In this servo one gear has to turn round a fixed tower that holds its own pin. Datum: the underside of its teeth, on its axis; mm.

- Tower: Ø7.4, top at z 3.4.
- Driving pinion: 12 teeth, module 0.3, 20°, shift +0.35, thinned 0.015; centres 9.0; teeth z −0.3 to 1.75. Ratio 4:1.
- Carrying pinion, hardened, on the axis: 12 teeth of module 0.3 ground to a Ø3.9 seat, z 3.45 to 6.3; tooth feet 0.55 wide, root Ø3.06. Its full teeth, Ø4.41, start at z 6.3. It enters from above.
- Another pinion, Ø6.3, stands 9.0 from the axis, from z 1.8 up.
- Another wheel passes over at z 6.6.

Stall torque is 0.21 N·m, at up to 870 rpm, in grease. The wheel must run true and not slip on its pinion. Quantity: 30,000 a year.

The wheel becomes a hat: teeth on the brim, a skirt round the tower, and a hub on top that grips the pinion.

Four times twelve gives 48 teeth, 14.79 mm across. The tooth force is 0.21 N·m / 7.2 mm = 29 N, and a 1.5 mm face carries it at 29 / (1.5 × 0.3 × ⅓) = 193 MPa. Steel 42CrMo4 at 30 HRC takes this without later hardening, which could distort the thin skirt. It is turned and hollowed, then broached and hobbed.

The 8 mm bore clears the tower by 0.3 mm all round and 0.1 mm above. The skirt is 10 mm outside, so its wall is 1.0 mm and the neighbouring pinion stays more than 0.8 mm away.

The hub, 7 mm across, surrounds the seat over 2.8 mm and grips it fully over about 2.4 mm. Its toothed hole is 0.015 mm tight on the tips, with keys between the teeth as a second hold. A countersink on top leads the pinion in.

The part in CadQuery (millimetres):

```python
"""Second wheel."""

import math
import cadquery as cq

LEAD_IN = 0.3
STAGES = [(0.3, 10, 53, 1.0), (0.3, 12, 48, 1.5), (0.3, 12, 48, 2.0), (0.4, 13, 42, 4.3)]
SHIFT, PRESSURE_ANGLE = 0.35, 20  # shift: pinions +, wheels -
THINNING = [0.025, 0.015, 0.01, 0.008]  # backlash of each gear, by stage: least where the output feels it most
FACES = [stage[3] for stage in STAGES]
GEAR_GAP, END_PLAY = 0.3, 0.05
FIRST_WHEEL_Z = GEAR_GAP
SECOND_WHEEL_Z = FIRST_WHEEL_Z + FACES[0] + GEAR_GAP
THIRD_PINION_Z = SECOND_WHEEL_Z + FACES[1] + GEAR_GAP
OUTPUT_WHEEL_Z = THIRD_PINION_Z + 2 * END_PLAY
LUG_Z = OUTPUT_WHEEL_Z + FACES[3] + GEAR_GAP
THIRD_WHEEL_Z = LUG_Z + 2 * END_PLAY
HAT_TOP_Z = THIRD_WHEEL_Z - GEAR_GAP
HAT_D, HAT_BORE, HAT_ROOF = 10, 8, 1
HAT_HUB_D, HAT_CROWN = 7, 2.8  # the hub grips the pinion over this length
SEAT_D = {1: 3.9, 2: 3.9, 3: 5.5}  # by stage
KEY_D = {1: 3.3, 2: 3.3, 3: 4.7}  # across the keys in the wheel's hole
KEYWAY_W, KEYWAY_R = {1: 0.6, 2: 0.6, 3: 0.8}, 0.1  # 0.02 clear of each flank
PRESS = {1: 0.015, 2: 0.015, 3: 0.025}  # the fit alone holds the stall torque; the hardened third wheel takes more
SINK = 0.1  # the countersink starts outside the seat


def polar(radius, angle):
    return radius * math.cos(angle), radius * math.sin(angle)


def wheel_of(stage):
    return STAGES[stage][0], STAGES[stage][2], -SHIFT, THINNING[stage]


def tip_d(module, teeth, shift):
    return module * (teeth + 2 + 2 * shift)


def half_tooth(module, teeth, shift, thinning, radius):
    """Half the angle that an involute tooth fills at this radius."""
    pressure = math.radians(PRESSURE_ANGLE)
    there = math.acos(min(1, module * teeth / 2 * math.cos(pressure) / radius))
    thickness = module * (math.pi / 2 + 2 * shift * math.tan(pressure)) - thinning
    return thickness / (module * teeth) + math.tan(pressure) - pressure - math.tan(there) + there


def gear_outline(module, teeth, shift, thinning):
    """Involute teeth, the first on +x."""
    tip, root = tip_d(module, teeth, shift) / 2, module * (teeth / 2 - 1.25 + shift)
    start = module * teeth / 2 * math.cos(math.radians(PRESSURE_ANGLE))
    flank = [(r, half_tooth(module, teeth, shift, thinning, r)) for r in (start + (tip - start) * k / 4 for k in range(5))]
    pitch, foot = 2 * math.pi / teeth, flank[0][1]
    outline = cq.Workplane("XY").moveTo(*polar(root, -foot))
    for k in range(teeth):
        middle = k * pitch
        rising = [polar(r, middle - a) for r, a in flank]
        falling = [polar(r, middle + a) for r, a in reversed(flank)]
        outline = (
            outline.lineTo(*rising[0])
            .spline(rising[1:], includeCurrent=True)
            .threePointArc(polar(tip, middle), falling[0])
            .spline(falling[1:], includeCurrent=True)
            .lineTo(*polar(root, middle + foot))
            .threePointArc(polar(root, middle + pitch / 2), polar(root, middle + pitch - foot))
        )
    return outline.close()


def toothed_hole(stage, depth):
    """The hole in a wheel: its keyways grip the tips of the pinion's seat, and its keys stand between the teeth."""
    seat = cq.Workplane("XY").circle((SEAT_D[stage] - PRESS[stage]) / 2).extrude(depth)
    keyways = (
        cq.Workplane("XY")
        .polarArray(SEAT_D[stage] / 2, 0, 360, STAGES[stage][1])
        .rect(SEAT_D[stage] - KEY_D[stage] + KEYWAY_W[stage] / 2, KEYWAY_W[stage])
        .extrude(depth)
        .intersect(seat)
        .edges("|Z")
        .filter(lambda e: math.hypot(e.Center().x, e.Center().y) > KEY_D[stage] / 2 and abs(e.Center().y) > 0.01)
        .fillet(KEYWAY_R)
    )
    return keyways.union(cq.Workplane("XY").circle(KEY_D[stage] / 2).extrude(depth))


def countersink(stage, z):
    """The lead-in of a toothed hole; its mouth lies at this height and faces up."""
    mouth = SEAT_D[stage] / 2 + SINK
    return cq.Workplane(obj=cq.Solid.makeCone(mouth, 0, mouth, cq.Vector(0, 0, z), cq.Vector(0, 0, -1)))


HAT_H = HAT_TOP_Z - SECOND_WHEEL_Z
HAT_SHOULDER = HAT_H - HAT_CROWN + HAT_ROOF


def make_second_wheel():
    """Shaped like a hat, to cover the tower; the pinion enters from above."""
    wheel = gear_outline(*wheel_of(1)).extrude(FACES[1])
    for diameter, height in ((HAT_D, HAT_SHOULDER), (HAT_HUB_D, HAT_H)):
        wheel = wheel.union(
            cq.Workplane("XY").circle(diameter / 2).extrude(height).faces(">Z").edges().chamfer(LEAD_IN)
        )
    return (
        wheel.cut(cq.Workplane("XY").circle(HAT_BORE / 2).extrude(HAT_H - HAT_CROWN))
        .cut(toothed_hole(2, HAT_H))
        .cut(countersink(2, HAT_H))
    )


result = make_second_wheel()
```
